Design the after one of two frames that hold an instrument mast's foot from inside a slim plastic hull.

- Datum: the outer deck surface on the hull's centreline, at the frame.
- The mast stands 62 mm forward; the other frame is 124 mm forward.
- Two M6 bolts come down 33 mm each side of the centreline, through 10 mm steel sleeves that end 10.7 mm below the datum.
- A strap 50 mm wide lies under the deck; its edges reach 10.2 mm below the datum.
- The hull is 182 mm wide outside, with 4.3 mm ASA walls that close in towards the bow by 5.5° a side.
- Cables must pass under the frame.
- Load: 325 N m at the mast's foot, in any direction, shared by both frames.
- Damp, salty air.
- 40 a year.

Thin plastic deck can't hold 325 N m, so the load has to reach the hull's sides. That suggests an arch: a bar under the bolts, with two legs bonded down the walls.

A fore-and-aft pull puts 325 / 0.124 = 2.6 kN on each frame, 1.3 kN a bolt. The walls hold the frame at its bonded edges, on average 50 mm outside each bolt, so the bar bends with 66 N m. A sideways pull gives 49 N m, and a diagonal one up to 82 N m. At an M6 hole, a bar 18 mm deep and 12 mm thick would keep 324 mm³ of section modulus and see 253 MPa, but 6061-T6 may yield at 240 MPa: too weak by 5%. So the bar is 22 mm deep. It keeps 484 mm³, and sees 169 MPa.

The legs reach 110 mm below the deck and are about 17 mm wide. Roughly 90 mm of bonded edge a side carries at most 1.6 kN, at about 1.5 MPa.

The outline is laser-cut from 12 mm plate. Its edges are then bevelled 6° to follow the narrowing hull, and the bolt holes are tapped. The bar's top is flat over 80 mm, so the sleeves stand square and the strap passes above.

The part in CadQuery (millimetres):

```python
"""Aft pole frame. It lies flat: x points to port, y up, and z forward from the after face. The brief's datum is at (0, 675.4, 6)."""

import math
import cadquery as cq

STERN, BOW = -1465, 1535
KEEL = [(STERN, 280), (-1230, 261), (-1000, 250), (-600, 242), (-300, 244), (200, 262), (700, 293), (1150, 325), (BOW, 352)]
DECK = [(STERN, 574), (-1150, 636), (-950, 666), (-430, 701), (100, 715), (500, 707), (940, 671), (BOW, 620)]
HALF_BREADTH = [(STERN, 46), (-1260, 82), (-1000, 112), (-700, 130), (-250, 135), (200, 130), (600, 113), (940, 85), (1250, 46), (BOW, 22)]
STERN_END, BOW_END = (350, 40, 55, 45), (590, 175, 25, 30)  # height of the tip; lengths over which keel, deck and sides round into it
FULLNESS = (3.6, 5.5)  # of the bilge and of the deck edge: 2 is an ellipse
CAMBER = 5  # of deck and bottom, and so the draft on the tool
OVERRUN = 9  # the faired skin runs this far past the centre plane
HULL_WALL = 4.3
CLOSE = 0.1
POLE_X = 942
HATCH = (310, 200, 12)
DECK_SLEEVE, DECK_BOLT_HOLE = (6.4, 10, 12), 12  # bore, diameter and length of the sleeves, which keep the bolts' preload off the deck; diameter of the deck's holes
DECK_BOLT_LAND = 3
BACKING = (132, 12, 20)
POLE_FRAME, POLE_FRAME_X, POLE_BOLT_Y, POLE_BOLT_SEAT = (110, 18, 22), 62, 33, 3.5  # depth, leg and bar of two arches, which take a pole's 325 N m into the hull's sides at up to 2.8 kN a bolt
POLE_FRAME_BEVELS = (6, 7)  # degrees on the edges of the after and the forward arch
SIDES = (-1, 1)


def batten(points):
    return cq.Edge.makeSpline(points, parameters=list(range(len(points))))


def fair(table, x):
    """The smooth line through a table of offsets."""
    k = min(max(sum(row[0] <= x for row in table) - 1, 0), len(table) - 2)
    beside = lambda i: (table[max(i - 1, 0)], table[min(i + 1, len(table) - 1)])
    p, q = ((b[1] - a[1]) / (b[0] - a[0]) for a, b in (beside(k), beside(k + 1)))
    (x0, a), (x1, b) = table[k:k + 2]
    h, t = x1 - x0, (x - x0) / (x1 - x0)
    return (1 + 2 * t) * (1 - t) ** 2 * a + t * (1 - t) ** 2 * h * p + t * t * (3 - 2 * t) * b + t * t * (t - 1) * h * q


def hull_point(x, turn):
    """A point of the port side, from keel (-90) to deck (90)."""
    tip, *runs = BOW_END if x > 0 else STERN_END
    below, above, across = (math.sqrt(1 - max(1 - min(BOW - x, x - STERN) / run, 0) ** 2) for run in runs)
    keel, deck = tip + (fair(KEEL, x) - tip) * below, tip + (fair(DECK, x) - tip) * above
    c, s, n = math.cos(math.radians(turn)), math.sin(math.radians(turn)), FULLNESS[turn > 0]
    r = (abs(c) ** n + abs(s) ** n) ** (-1 / n)
    y = (fair(HALF_BREADTH, x) + OVERRUN) * across * r * c
    return cq.Vector(x, y - OVERRUN, (keel + deck) / 2 + ((deck - keel) / 2 - y * math.tan(math.radians(CAMBER))) * r * s)


def hull_normal(x, turn):
    around = hull_point(x, turn + 0.01) - hull_point(x, turn - 0.01)
    return around.cross(hull_point(x + 0.01, turn) - hull_point(x - 0.01, turn)).normalized()


POLE_FRAMES = [(x, fair(DECK, x)) for x in (POLE_X - POLE_FRAME_X, POLE_X + POLE_FRAME_X)]
SLEEVE_FOOT = -DECK_BOLT_LAND - DECK_SLEEVE[2]
SLEEVE_ROOM = DECK_BOLT_HOLE / 2 + 1


def arch_top(k):
    """The underside of a pole frame's bar."""
    return POLE_FRAMES[k][1] + POLE_BOLT_SEAT + SLEEVE_FOOT - POLE_FRAME[2]


def arch_edge(k, depth=0):
    """The port edge of a pole frame, so far ahead of its after face. It is bevelled as the hull narrows, and clears the shell on both faces."""
    x, bevel, edge = POLE_FRAMES[k][0] - BACKING[1] / 2, math.tan(math.radians(POLE_FRAME_BEVELS[k])), []
    for turn in range(0, 91, 3):
        point, normal = hull_point(x, turn), hull_normal(x, turn)
        across = math.hypot(normal.y, normal.z)
        inset = (HULL_WALL + CLOSE / 2) / across + BACKING[1] * max(normal.x / across - bevel, 0) + depth * bevel
        edge.append((point.y - inset * normal.y / across, point.z - inset * normal.z / across))
    return edge


def arch_section(k, depth):
    edge = [cq.Vector(*point, depth) for point in arch_edge(k, depth)]
    back = [edge[-1], cq.Vector(edge[-1].x, edge[0].y, depth), edge[0]]
    return cq.Wire.assembleEdges([batten(edge), *(cq.Edge.makeLine(a, b) for a, b in zip(back, back[1:]))])


k = 0

(x, deck), (depth, leg, bar), top = POLE_FRAMES[k], POLE_FRAME, arch_top(k)
thickness = BACKING[1]

side = cq.Solid.makeLoft([arch_section(k, z) for z in (0, thickness)], True)
bolt_room = cq.Workplane("XY", origin=(0, top + bar, 0)).box(
    2 * (POLE_BOLT_Y + SLEEVE_ROOM), bar, thickness, centered=(True, False, False)
)
opening = (
    cq.Workplane("XY", origin=(0, top - 2 * depth, 0))
    .box(2 * round(fair(HALF_BREADTH, x) - HULL_WALL - leg), 2 * depth, thickness, centered=(True, False, False))
    .edges("|Z")
    .fillet(16)
)
bolt_holes = (
    cq.Workplane("XZ", origin=(0, top, thickness / 2))
    .pushPoints([(s * POLE_BOLT_Y, 0) for s in SIDES])
    .circle(6 / 2)
    .extrude(-bar)
)

result = (
    cq.Workplane("XY", origin=(0, deck - depth, 0))
    .box(HATCH[1], depth, thickness, centered=False)
    .cut(bolt_room)
    .cut(opening)
    .intersect(cq.Workplane(obj=side))
    .mirror("YZ", union=True)
    .cut(bolt_holes)
)
```
